The rear panel closes an indoor benchtop oven, carries fans and sockets and takes the cover's rear edge; 2,000 a year. In mm from mid-width (positive to the right, seen from the front) and the bench, it is screwed to the body at x ±203.5, heights 45, 165 and 285, and x ±70, height 21; the cover's roof lies at 311, on body flanges that leave 395 free between them, and is screwed on at x 0 and ±170, height 302. A 120 fan on a 105 square draws air in at (-85, 108), a 60 fan on a 50 square blows out at (12, 255), a hot 99 mm exhaust spigot passes at (85, 108), a C14 inlet needs 27.5×47.5 and screws 40 apart at (-150, 268), a DE-9 socket 20.5×11.4 and screws 25 apart at (178, 270), the earth leads need M4 press-in studs at (-95, 265) and (-170, 205), and no gap may admit a 12 mm finger.

Nearly all of this panel's work is done by its openings, so I laser cut them in one sheet of 1.0 mm DC01 steel, fold the top edge and powder coat it. The grilles then need no separate finger guards.

Their slots are 5 mm wide, which keeps out a 12 mm finger. The large fan has 28 of them, about 6,300 mm² in all, and the small one 12. A 3 mm web in the middle of each row keeps the 2.5 mm ribs between the slots to about 55 mm long.

The spigot's hole is 103 mm across. That leaves 2 mm all round, so the hot tube doesn't touch the painted sheet.

The top edge turns forward by 15 mm under the roof and stiffens the panel. This flange is 392 mm long and passes between the body's flanges with 1.5 mm at each end. Three holes below it take M4 press-in nuts, because the closed cover hides the panel's inside.

CAD program (CadQuery, mm):

```python
"""Rear panel."""

import math
import cadquery as cq

SIDES = (1, -1)
CLEAR_M3 = 3.4
CLEAR_M4 = 4.5
BOARD_HOLE = 3.2
CLINCH_M4 = 5.4
STUD_M4 = 4
WIDTH, DEPTH, HEIGHT = 425, 345, 312
HALF = WIDTH / 2
CASE_T, FLANGE = 1, 15
FOOT_H = 12
COVER_W = 422
PANEL_Y = DEPTH - 2 * CASE_T  # inner face of the rear panel
PANEL_OUT = PANEL_Y + CASE_T
CLEAR_X = HALF - FLANGE - 1.5  # half the top flange, which passes between the body's flanges
TONGUE_X = 170
AIR_Z, DUCT_X, SPIGOT_X = 108, -85, 85  # cold air enters under the mains inlet; hot air leaves on the other side
COOLER = 120
COOLER_PITCH = 105
SPIGOT_D = 99
GRILLE_SLOT, GRILLE_PITCH = 5, 7.5
SINK_X = 12
INLET_X, INLET_Z = -150, 268
INLET_CUT = (27.5, 47.5)
INLET_PITCH = 40
SERIAL_X, SERIAL_Z = 178, 270
SERIAL_CUT = (20.5, 11.4, 3.3)
SERIAL_PITCH = 25
BREATHER = 60
BREATHER_PITCH = 50
BREATHER_Z = 255


def corners(wide, high):
    return [(a * wide / 2, b * high / 2) for a in SIDES for b in SIDES]


# Places of the fasteners on the panel, as (x, z)
PANEL_SEATS = [(s * (HALF - 9), z) for s in SIDES for z in (45, 165, 285)] + [(s * 70, FOOT_H + 9) for s in SIDES]
COVER_SEATS = [(k * TONGUE_X, HEIGHT - 10) for k in (1, 0, -1)]
COOLER_SEATS = [(DUCT_X + x, AIR_Z + z) for x, z in corners(COOLER_PITCH, COOLER_PITCH)]
BREATHER_SEATS = [(SINK_X + x, BREATHER_Z + z) for x, z in corners(BREATHER_PITCH, BREATHER_PITCH)]
INLET_SEATS = [(INLET_X + s * INLET_PITCH / 2, INLET_Z) for s in SIDES]
SERIAL_SEATS = [(SERIAL_X + s * SERIAL_PITCH / 2, SERIAL_Z) for s in SIDES]
EARTH_SEATS = {
    "panel": (-95, 265),
    "fan": (-170, 205),
}


def grille(body, x, z, d, slot=GRILLE_SLOT, pitch=GRILLE_PITCH):
    """Two banks of slots that fill a circle."""
    rows = int(d / pitch) - 1
    for k in range(rows):
        rise = (k - (rows - 1) / 2) * pitch
        length = round(math.sqrt(d * d / 4 - rise * rise)) - 2
        body = body.pushPoints([(x + s * (length / 2 + 1.5), z + rise) for s in SIDES]).slot2D(length, slot)
    return body.cutBlind(CASE_T)


def dee(wide, high, r):
    """The outline of a D-sub shell, whose sides lean by 10 degrees."""
    base = wide + 2 * r * (1 / math.tan(math.radians(40)) - 1)
    return cq.Sketch().trapezoid(base, high, 80, angle=180).vertices().fillet(r).reset()


t = CASE_T
top = HEIGHT - t
bottom = FOOT_H + 0.5
shoulder = top - 2.5 * t  # the sheet is relieved beside the flange

# Sheet, drawn as (x, z) on its outside and extruded to the front
panel = (
    cq.Workplane("XZ", origin=(0, PANEL_OUT, 0))
    .moveTo(0, (bottom + shoulder) / 2)
    .rect(COVER_W, shoulder - bottom)
    .extrude(t)
    .edges("|Y and <Z")
    .fillet(2)
)

# Top flange, inside radius t
flange = (
    cq.Workplane("YZ", origin=(-CLEAR_X, 0, 0))
    .moveTo(PANEL_OUT, top - 3 * t)
    .lineTo(PANEL_OUT, top - 2 * t)
    .tangentArcPoint((-2 * t, 2 * t))
    .lineTo(PANEL_OUT - FLANGE, top)
    .lineTo(PANEL_OUT - FLANGE, top - t)
    .lineTo(PANEL_OUT - 2 * t, top - t)
    .tangentArcPoint((t, -t))
    .lineTo(PANEL_Y, top - 3 * t)
    .close()
    .extrude(2 * CLEAR_X)
)
panel = panel.union(flange)

# Air openings
panel = grille(panel, DUCT_X, AIR_Z, COOLER - 5)
panel = grille(panel, SINK_X, BREATHER_Z, BREATHER - 3)
panel = panel.pushPoints([(SPIGOT_X, AIR_Z)]).circle(SPIGOT_D / 2 + 2).cutBlind(t)

# Connector openings
inlet = cq.Sketch().rect(*INLET_CUT).vertices().fillet(2).reset()
serial = dee(*SERIAL_CUT)
panel = panel.pushPoints([(INLET_X, INLET_Z)]).placeSketch(inlet).cutBlind(t)
panel = panel.pushPoints([(SERIAL_X, SERIAL_Z)]).placeSketch(serial).cutBlind(t)

# Fastener holes
for seats, d in (
    (PANEL_SEATS + COOLER_SEATS + BREATHER_SEATS, CLEAR_M4),
    (INLET_SEATS, CLEAR_M3),
    (SERIAL_SEATS, BOARD_HOLE),
    (COVER_SEATS, CLINCH_M4),
    ([EARTH_SEATS["panel"], EARTH_SEATS["fan"]], STUD_M4),
):
    panel = panel.pushPoints(seats).circle(d / 2).cutBlind(t)

result = panel
```
